The hood leads two cables into the terminal box of a router spindle. Lengths run rearward from its front face, heights from the underside of the box.

- Cables: 12 and 8 mm, through two M20 glands pointing rearward. Gland hexagon 24 mm, locknut 23 mm across flats and 3.5 mm thick.
- Box: its rear wall ends 1.6 mm in front of the hood, with an opening for the wires, 36 mm wide, from the floor up to 22 mm. A foam gasket fills the gap.
- Box floor: 2.5 mm thick, running on into the hood as a tongue 29.6 mm wide that ends at 41.5 mm. A cable entry on the tongue, 13 mm across and 8 mm high, is centred at 3.4 mm. Foam on the metal body, 1 mm thick when squeezed, lies under box and hood. The floor has a screw post at 14.4 mm, 14 mm high, and two through holes 19 mm apart, 8.3 mm in front of the hood, over M4 threads in the metal body.
- Cable pull must go into the metal, not the post.
- Room: 13 mm ahead of the front face, inside the box's opening; behind that face 47 mm long, 50 mm high, 70 mm wide.
- 380 V inside; warm, dusty air.
- 1,500 a year.

Live parts and warmth call for a flame-retardant, glass-filled nylon: PA6-GF30 V0, injection moulded with 1° of draft and the glands drilled afterwards. The hood is an open-bottomed shell 45 mm long, 62 mm wide and 30 mm high. Walls are 2.5 mm, 3 mm where the glands clamp, and 1.9 mm under two shallow recesses across the roof.

The glands stand 28 mm apart, so their 27.7 mm corners pass each other. Their axes lie 12.5 mm under the inside of the roof. A locknut is 13.3 mm from axis to corner, so the roof keeps it from turning while the gland is tightened.

A collar 35.2 mm wide enters the box's opening and carries the foam gasket. From it a tab, 3.5 mm thick between two upright cheeks, reaches into the box. Its two 4.5 mm holes take M4 screws down to the metal body, and these bear the cable pull. A sunk screw in the roof only holds the hood down on the post.

CAD program (CadQuery, mm):

```python
"""Hood. x runs rearward from the box's front wall, 86.6 mm ahead of the hood's front face; z runs up from the underside of the box."""

import cadquery as cq
from math import cos, radians, sin, tan

BOX_L = 85
BOX_W = 62
BASE_H = 13
BOX_R = 3
HOOD_X, HOOD_L, HOOD_H, GLAND_SPAN, GLAND_H = BOX_L + 1.6, 45, 30, 28, 15
PANELS_X, PANEL_L, PANEL_W, PANEL_DEPTH = (101, 115), 10, 48, 0.6
HOOD_SCREW_X = 101
WELL_D = 6.2
GASKET_GAP = 1
LID_Z = BASE_H + GASKET_GAP
WALL = 2.5
DRAFT = 1
GLAND_WALL = 3
PASSAGE_W, PASSAGE_H, COLLAR_X, TAB_X, TAB_T = 36, 22, HOOD_X - 2.5, 74, 3.5
TAB_SCREWS = [(TAB_X + 4.3, y) for y in (-9.5, 9.5)]
GLAND_THREAD_D = 20


def drafted(x0, x1, width, radius, z0, z1):
    """A rounded block that narrows from z0 to z1."""
    plan = cq.Sketch().rect(x1 - x0, width).vertices().fillet(radius)
    return (
        cq.Workplane("XY", origin=((x0 + x1) / 2, 0, z0))
        .placeSketch(plan)
        .extrude(z1 - z0, taper=DRAFT)
    )


def pins(points, d, z0, z1):
    """Drafted pins, d across at z1 and wider toward z0."""
    return (
        cq.Workplane("XY", origin=(0, 0, z0))
        .pushPoints(points)
        .circle(d / 2 + abs(z1 - z0) * tan(radians(DRAFT)))
        .extrude(z1 - z0, taper=DRAFT)
    )


def screw_wells(body, points, floor, roof):
    return (
        body.union(pins(points, WELL_D + 3.6, roof - 1, floor))
        .cut(pins(points, WELL_D, roof, floor + 2))
        .cut(pins(points, 3.2, floor, floor + 2))
    )


hood = drafted(HOOD_X, HOOD_X + HOOD_L, BOX_W, BOX_R, 0, HOOD_H).faces(">Z").edges().fillet(1.5)
hood = hood.union(drafted(COLLAR_X, HOOD_X + WALL, PASSAGE_W - 0.8, 0.8, WALL, PASSAGE_H - 0.3))  # reaches in under the lid
hood = hood.union(drafted(TAB_X, HOOD_X + WALL, PASSAGE_W - 0.8, 0.8, WALL, BASE_H))  # a tab with two cheeks, screwed through the base to the body
hood = hood.cut(drafted(BOX_L / 2, COLLAR_X, PASSAGE_W - 2 * WALL - 2, 0.5, BASE_H, WALL + TAB_T))
hood = hood.cut(pins(TAB_SCREWS, 4.5, WALL + TAB_T, WALL))
hood = hood.cut(drafted(HOOD_X + WALL, HOOD_X + HOOD_L - GLAND_WALL, BOX_W - 2 * WALL, 0.6, 0, HOOD_H - WALL))
hood = hood.cut(drafted(COLLAR_X - 1.5, HOOD_X + 2 * WALL, PASSAGE_W - 2 * WALL - 0.8, 1, 0, PASSAGE_H - WALL))
for x in PANELS_X:
    hood = hood.cut(drafted(x - PANEL_L / 2, x + PANEL_L / 2, PANEL_W, 1, HOOD_H, HOOD_H - PANEL_DEPTH))
hood = screw_wells(hood, [(HOOD_SCREW_X, 0)], LID_Z, HOOD_H)

# gland holes, square to the drafted end wall
end_wall = cq.Plane(
    origin=(HOOD_X + HOOD_L, 0, 0),
    xDir=(0, 1, 0),
    normal=(cos(radians(DRAFT)), 0, sin(radians(DRAFT))),
)
glands = (
    cq.Workplane(end_wall)
    .pushPoints([(s * GLAND_SPAN / 2, GLAND_H) for s in (1, -1)])
    .circle((GLAND_THREAD_D + 0.5) / 2)
    .extrude(-(GLAND_WALL + 1))
)
hood = hood.cut(glands)

result = hood
```
